This cap closes the top of an oil damper inside a coil spring and hangs the pair on a robot car's frame. Depths are measured down the axis from the centre of the upper pin. The pin is 6 mm, with 8.2 mm free between its spacers. The spring, 25 mm outside and 19.6 inside, presses up at depth 8.5. The damper's body has an M16x1 outside thread, a top edge at 9.3 that must squeeze a 1 mm rubber diaphragm, and a shoulder at 16.5. Oil fills the body to the brim before closing, and the surplus needs a way out. In use a 4 mm rod enters by up to 13.2 mm from its rebound stop, and air above the diaphragm, whose dome holds 225 mm³, must make room for it. The axial load reaches 460 N; 800 are needed a year.

Nearly everything here is round about one axis, so the cap is turned from 6061-T6 bar. Only the eye is milled flat, to 8 mm, and reamed to 6.05. The pin presses on it with 460/(6 x 8) = 9.6 MPa.

A flange 25 mm across and 2.5 thick takes the spring, and a 19 mm spigot below centres it. The spigot's skirt ends at depth 16.5 on the body's shoulder, so a hard bump goes through solid faces and not through the thread.

The diaphragm seats at 8.5. With the body's edge at 9.3 its rim has 0.8 mm of room and is squeezed by 0.2. Above it a pocket 10 mm across and 1 deep adds 79 mm³ of air to the 225 in the diaphragm's dome; the rod displaces 166, which raises the air to 304/(304 - 166) = 2.2 times its pressure.

A 1 mm hole at depth 10 opens just under the rim. Air and spare oil leave there until the diaphragm seats.

CAD program (build123d, mm):

```python
"""Damper cap."""

from build123d import *

PIN_D = 6
EYE_W = 8
SPRING_OD = 25
SPRING_TOP = 8.5
SPRING_SPIGOT = 19
CAP_EYE_R, CAP_THREAD, CAP_END, CAP_THREAD_TOP = 5.5, 16, 16.5, 10.5
BLEED_D = 1
BLEED_AT = 10
CAP_RUN_OUT = 1.8
AIR_POCKET = (10, 1)


def rounded_face(points, radii):
    face = Face(Wire.make_polygon(points))
    for point, radius in zip(points, radii):
        if radius:
            face = face.fillet_2d(radius, [face.vertices().sort_by_distance(point)[0]])
    return face


def outline(corners):
    """A face from corners (x, y) or (x, y, radius)."""
    face = rounded_face([Vector(c[0], c[1]) for c in corners], [c[2] if len(c) > 2 else 0 for c in corners])
    return face if face.normal_at().Z > 0 else -face


def turned(profile):
    """The body of revolution about z of corners (radius, z)."""
    with BuildPart(mode=Mode.PRIVATE) as body:
        with BuildSketch(Plane.XZ) as section:
            add(outline(profile))
        revolve(section.sketch, Axis.Z)
    return body.part


def drill(plane, points, diameter, depth):
    """Holes from a plane into the piece that is being built."""
    tool = Solid.make_cylinder(diameter / 2, depth, Plane((0, 0, -depth)))
    add([plane.location * Pos(*p) * tool for p in points], mode=Mode.SUBTRACT)


def across(y, way):
    """A face at y that looks along way; patterns on it are (x, z) and symmetric in x."""
    return Plane((0, y, 0), x_dir=(-way, 0, 0), z_dir=(0, way, 0))


def flank(x, way):
    """A face at x that looks along way; patterns on it are (way * y, z)."""
    return Plane((x, 0, 0), x_dir=(0, way, 0), z_dir=(way, 0, 0))


CAP_INSIDE = [(0, AIR_POCKET[1] - SPRING_TOP), (AIR_POCKET[0] / 2, AIR_POCKET[1] - SPRING_TOP), (AIR_POCKET[0] / 2, -SPRING_TOP),
              (CAP_THREAD / 2 - 0.5, -SPRING_TOP), (CAP_THREAD / 2 - 0.5, -CAP_THREAD_TOP), (CAP_THREAD / 2, -CAP_THREAD_TOP),
              (CAP_THREAD / 2, CAP_RUN_OUT - CAP_END), (CAP_THREAD / 2 + 0.25, CAP_RUN_OUT - CAP_END), (CAP_THREAD / 2 + 0.25, -CAP_END)]
CAP_SKIRT = [(SPRING_SPIGOT / 2 - 0.4, -CAP_END), (SPRING_SPIGOT / 2, 0.4 - CAP_END), (SPRING_SPIGOT / 2, -SPRING_TOP), (SPRING_OD / 2, -SPRING_TOP)]
CAP_EYE = [(CAP_EYE_R - 1, CAP_EYE_R), (CAP_EYE_R + 1, CAP_EYE_R - 2), (CAP_EYE_R + 1, -6), (SPRING_OD / 2, -6)]


def eye_flats(start, length):
    add([Solid.make_box(40, 10, length, Plane((-20, y, start))) for y in (EYE_W / 2, -EYE_W / 2 - 10)], mode=Mode.SUBTRACT)


with BuildPart() as cap:
    add(turned([*CAP_INSIDE, *CAP_SKIRT, *reversed(CAP_EYE), (0, CAP_EYE_R)]))
    eye_flats(CAP_EYE[-1][1], 20)
    drill(across(EYE_W / 2, 1), [(0, 0)], PIN_D + 0.05, EYE_W)
    drill(flank(SPRING_SPIGOT / 2, 1), [(0, -BLEED_AT)], BLEED_D, SPRING_SPIGOT / 2)  # air and spare oil leave here until the diaphragm seats

result = cap.part
```
